This frame of a 180 degree air gripper holds the cylinder, steers a sliding yoke and carries two jaw pivots. Positions are mm ahead of the rear edge, then mm beside the cylinder axis, plus being right as seen from above with the jaws toward you. The cylinder's 5/8-18 UNF nose, 12.7 long, enters from behind and is locked by an M4 screw from above; 8 mm pivot pins with 10 × 1.4 heads stand at 64.5, ±7; the yoke's block, 17.9 wide and 14.85 thick, slides from 19 to 57; open jaws, 11.92 thick, must stop with their backs at 51; the cover lies 6 above the axis, with a notch 16.5 wide and 13.7 deep in the middle of its rear edge, a 6 mm dowel at 6.5, -14 and an M6 screw at 6.5, +14. The machine's pad, 11 below the axis, has M6 bolts at 22, ±19 and 5 mm pins, 5 proud, at 13, ±23. An M3 spring anchor pulls 58 N at the rear edge, at +22. Thrust reaches 177 N; 100 a year, greased in place.

Cylinder thread, guide and pivots have to stay in line under 177 N, so I make them in one piece, milled from pre-hardened 42CrMo4 and blackened. No heat treatment follows that could move the bores. The floor is 5 mm thick. An 11 mm recess, 1.5 deep, sinks each pivot head below the mounting face and leaves 3.5 mm for the press seat.

The rear wall is 13.5 mm deep, enough for the whole nose. The thread reaches 7.9 mm above the axis but the cover sits at 6, so a boss 16.1 mm wide rises to 12 and holds the lock screw too. An 18 mm groove, 1.5 deep, steers the yoke's block with 0.1 mm of play. The side walls are 4.5 mm thick and end at 51 mm, where their ends stop the open jaws. Pocket corners have a 4.5 mm radius for a stiff cutter. A 3 mm hole in the left wall takes a grease needle.

CAD program (build123d, mm):

```python
"""Body of the 180 degree gripper.

The origin lies on the cylinder's axis at the rear edge; ahead is -y, right is +x, and +z points up to the cover.
STANDARD and its crosshead belong to another gripper and shape nothing here.
"""

from collections import namedtuple
from math import hypot, radians, sqrt, tan
from build123d import *

NOSE_D = 15.875
M3, M4, M6 = 3, 4, 6
M3_CORE = 2.5
DOWEL_D = 6
GRIP = 0.02  # press fits of m6 pins in reamed holes
LEAD, DEBURR = 0.3, 0.15  # lead-in chamfers; broken mouths where a face must stay wide
WIDTH = 57
PLATE_T, GAP = 5, 12  # floor and cover, and the room between them
HALF_T = GAP / 2 + PLATE_T
SIDE_L = 60  # straight part of the sides
ROW_X, ROW_Y = 14, 6.5  # dowel, set screw and cover screw
MOUNT_X, MOUNT_Y, MOUNT_D = 19, 22, 6.4  # two M6 bolts to the machine, ISO 273 fine
LOCATE_X, LOCATE_Y, LOCATE_D, LOCATE_L = 23, 13, 5, 6  # two H7 holes in the mounting face for the machine's pins
STOP_X, STOP_Y = 19, 51
PIVOT_X = 7
NOTCH_W, REAR_WALL = 16.5, 13.5
NOTCH_R = 1.6  # cutter radius in the notch
BOSS_PLAY, BOSS_TOP = 0.2, HALF_T + 1  # the rear wall's boss rises through the cover's notch and holds the set screw
THROAT_X, POCKET_X, POCKET_R = 13, 24, 4.5  # pocket
THROAT_Y, POCKET_Y = 27.5, 31.5
LIP_L, LIP_T = 8.5, 2.5  # standard body only: its wall follows the chamfer so far; both taken along x
GUIDE_W, GUIDE_DEPTH, GUIDE_R, GUIDE_OVERRUN = 18, 1.5, 3.1, 0.7  # groove for crosshead or yoke
WELL_L, WELL_DEPTH = 7, 2.5  # run-out of the nose thread, filled with grease
GREASE_D, GREASE_Y = 3, 44  # takes a grease gun's needle while the gripper is mounted
ANCHOR_TAP_L = 8
PIVOT_D = 8
PIVOT_BORE_D = 11
PIVOT_BORE_T = 1.5
CRANK = (6.5, 12)
WIDE_BACK = 13.5
CLOSED = -1.5  # degrees past parallel
LINK_L = 16
HEAD_NOSE_R = 5
HEAD_BACK = 18
YOKE_ARM = 8.5
SLOT_ANGLE = -45
YOKE_FRONT = 16.2
YOKE_BACK = 37
Version = namedtuple("Version", "length tip_w pivot_y nose back spare opening pose")
STANDARD = Version(length=79, tip_w=19, pivot_y=70, nose=-HEAD_NOSE_R, back=HEAD_BACK, spare=0.3, opening=15, pose=12)
WIDE = Version(length=74, tip_w=48, pivot_y=64.5, nose=YOKE_FRONT, back=YOKE_BACK, spare=0.8, opening=90, pose=67)
WIDE_WALL_Y = WIDE.pivot_y - WIDE_BACK  # the fully open jaws land on the ends of the walls
SPRING_X = 22
LOW_END = (Align.CENTER, Align.CENTER, Align.MIN)


def jaw_place(v, angle):
    return Pos(PIVOT_X, -v.pivot_y) * Rot(Z=angle)


def crank_at(angle):
    return (jaw_place(STANDARD, angle) * Pos(*CRANK)).position


def pin_y(v, angle):
    """Place of the crosshead's pin or the yoke's pins at a jaw angle."""
    if v is WIDE:
        return YOKE_ARM * tan(radians(angle + SLOT_ANGLE)) - v.pivot_y
    crank = crank_at(angle)
    return crank.Y + sqrt(LINK_L**2 - crank.X**2)


def chamfered_hole(d, top, bottom, lead=LEAD):
    """A through hole about z with a lead-in at both mouths, as a cutter."""
    r = d / 2
    with BuildPart(mode=Mode.PRIVATE) as hole:
        with BuildSketch(Plane.XZ):
            Polygon((0, bottom), (r + lead, bottom), (r, bottom + lead), (r, top - lead), (r + lead, top), (0, top), align=None)
        revolve(axis=Axis.Z)
    return hole.part


def blind_hole(d, depth, core_d, core_depth, point_angle):
    """A reamed or tapped hole from z = 0 down, with its lead-in, core hole and drill point, as a cutter."""
    r, core = d / 2, core_d / 2
    tip = core_depth + core / tan(radians(point_angle / 2))
    with BuildPart(mode=Mode.PRIVATE) as hole:
        with BuildSketch(Plane.XZ):
            Polygon((0, 0), (r + DEBURR, 0), (r, -DEBURR), (r, -depth), (core, -depth), (core, -core_depth), (0, -tip), align=None)
        revolve(axis=Axis.Z)
    return hole.part


def near(vertices, points):
    return [v for v in vertices if any(hypot(v.X - x, v.Y - y) < 0.01 for x, y in points)]


def plate_sketch(v):
    with BuildSketch() as plate:
        Polygon((0, 0), (0, -v.length), (v.tip_w / 2, -v.length), (WIDTH / 2, -SIDE_L), (WIDTH / 2, 0), align=None)
        mirror(about=Plane.YZ)
    return plate.sketch


def notch_sketch(play=0):
    with BuildSketch() as notch:
        RectangleRounded(NOTCH_W - 2 * play, 2 * (REAR_WALL + BOSS_PLAY - play), NOTCH_R)
    return notch.sketch


def boss_sketch(v):
    return notch_sketch(BOSS_PLAY) & plate_sketch(v)


def walls_sketch(v):
    bends = [(THROAT_X, -REAR_WALL), (THROAT_X, -THROAT_Y), (POCKET_X, -POCKET_Y)]
    if v is WIDE:
        front = [(POCKET_X, -WIDE_WALL_Y), (WIDTH / 2, -WIDE_WALL_Y)]
    else:
        x, y = WIDTH / 2 - LIP_L, -SIDE_L - LIP_L
        bends.append((POCKET_X, y + 2 * LIP_T + POCKET_X - x))
        front = [(x - LIP_T, y + LIP_T), (x, y), (WIDTH / 2, -SIDE_L)]
    with BuildSketch() as walls:
        Polygon((WIDTH / 2, 0), (0, 0), (0, -REAR_WALL), *bends, *front, align=None)
        fillet(near(walls.vertices(), bends), POCKET_R)
        mirror(about=Plane.YZ)
    return walls.sketch


def recess_sketch(start, end, width=GUIDE_W):
    """Along the rod, between two distances from the rear edge."""
    with BuildSketch() as recess:
        with Locations((0, -(start + end) / 2)):
            RectangleRounded(width, end - start, GUIDE_R)
    return recess.sketch


def guide_end(v):
    return round(GUIDE_OVERRUN - pin_y(v, CLOSED) - v.nose, 1)


def guide_sketch(v):
    return recess_sketch(REAR_WALL, guide_end(v))


def well_sketch():
    return recess_sketch(REAR_WALL, REAR_WALL + WELL_L)


def pair(x, y):
    return [(x, -y), (-x, -y)]


def stop_points(v):
    return [] if v is WIDE else pair(STOP_X, STOP_Y)


v = WIDE

with BuildPart() as body:
    extrude(Pos(Z=-HALF_T) * plate_sketch(v), PLATE_T, dir=(0, 0, 1))
    extrude(Pos(Z=-GAP / 2) * walls_sketch(v), GAP, dir=(0, 0, 1))
    extrude(Pos(Z=GAP / 2) * boss_sketch(v), BOSS_TOP - GAP / 2, dir=(0, 0, 1))
    extrude(Pos(Z=-GAP / 2) * guide_sketch(v), GUIDE_DEPTH, dir=(0, 0, -1), mode=Mode.SUBTRACT)
    extrude(Pos(Z=-GAP / 2) * well_sketch(), WELL_DEPTH, dir=(0, 0, -1), mode=Mode.SUBTRACT)
    for points, d, top, bottom in (
        (pair(MOUNT_X, MOUNT_Y), MOUNT_D, GAP / 2, -HALF_T),
        (stop_points(v), DOWEL_D - GRIP, -GAP / 2, -HALF_T),
        ([(-ROW_X, -ROW_Y)], DOWEL_D - GRIP, GAP / 2, -HALF_T),
        ([(ROW_X, -ROW_Y)], M6, GAP / 2, -HALF_T),
        (pair(PIVOT_X, v.pivot_y), PIVOT_D, -GAP / 2, PIVOT_BORE_T - HALF_T),
    ):
        for x, y in points:
            add(Pos(x, y) * chamfered_hole(d, top, bottom), mode=Mode.SUBTRACT)
    with Locations(*[(x, y, -HALF_T) for x, y in pair(PIVOT_X, v.pivot_y)]):
        Cylinder(PIVOT_BORE_D / 2, PIVOT_BORE_T, align=LOW_END, mode=Mode.SUBTRACT)
    for x, y in pair(LOCATE_X, LOCATE_Y):
        add(Pos(x, y, -HALF_T) * Rot(X=180) * blind_hole(LOCATE_D, LOCATE_L, LOCATE_D - 0.2, LOCATE_L + 1, 140), mode=Mode.SUBTRACT)
    with Locations(Rot(X=-90)):
        CounterSinkHole(NOSE_D / 2, NOSE_D / 2 + LEAD, REAR_WALL + WELL_L / 2, 90)
    with Locations((0, -ROW_Y, BOSS_TOP)):
        CounterSinkHole(M4 / 2, M4 / 2 + LEAD, BOSS_TOP, 90)
    with Locations(Location((-WIDTH / 2, -GREASE_Y, 0), (0, 90, 0))):
        Cylinder(GREASE_D / 2, WIDTH / 2, align=LOW_END, mode=Mode.SUBTRACT)
    if v is WIDE:
        add(Pos(SPRING_X, 0) * Rot(X=-90) * blind_hole(M3, ANCHOR_TAP_L, M3_CORE, ANCHOR_TAP_L + 2, 140), mode=Mode.SUBTRACT)

result = body.part
```
